- The neck of an indoor robot: it holds the head on the frame and takes the head's leads up inside. 50 a year.
- Datum: the top face of the frame's aluminium top plate, to which it is joined for good; the plate has a 28 mm cable hole on the axis.
- Head plate: lies flat against the front, 19 mm ahead of the axis, on six M4 screws at 8 mm either side and 60, 100 and 310 up.
- The leads come out above the screws and turn over the top edge: one 4.5 mm video lead with a 14 × 6 plug, and three pairs of 1.5 mm wires.
- Load: head of 3.5 kg, and a 100 N pull at its centre, 203 up.
- Head room: 390 above the datum.

A flat face for the head plate and a hollow core for the leads point to square tube. I saw 38.1 mm aluminium tube with a 4.76 mm wall to 325 mm, which leaves 15 mm above the top screws. Its front face lies 19.05 from the axis.

The 28.6 mm bore matches the hole in the plate and passes the video plug with room for a cap over the sawn edge. The wall gives an M4 thread almost seven turns, so the six holes are simply tapped through the front and no nut has to be held inside.

Strength is ample: 100 N × 203 mm over a section modulus of 6,300 mm³ is 3.2 MPa at the foot, little even for aluminium softened by the weld.

CAD program (OpenSCAD, mm):

```openscad
// Head post.

$fn = 96;

PLATE = 4.76;  // aluminium foot and top plate
UPRIGHT_TOP = 1085;
POST = 38.1;
POST_WALL = 4.76;
POST_TOP = 1415;
POST_SCREWS = 16;
POST_SCREW_Z = [1150, 1190, 1400];
SIDES = [1, -1];
THREAD = 4;
eps = 0.5;

// Threads stand at their major diameter.
module post_bores() {
    for (z = POST_SCREW_Z, side = SIDES)
        translate([side * POST_SCREWS / 2, POST / 2 + eps, z - UPRIGHT_TOP - PLATE])
            rotate([90, 0, 0])
                cylinder(d = THREAD, h = POST_WALL + 1 + eps);
}

module post() {
    difference() {
        linear_extrude(POST_TOP - UPRIGHT_TOP - PLATE)
            difference() {
                square(POST, center = true);
                square(POST - 2 * POST_WALL, center = true);
            }
        post_bores();
    }
}

post();
```
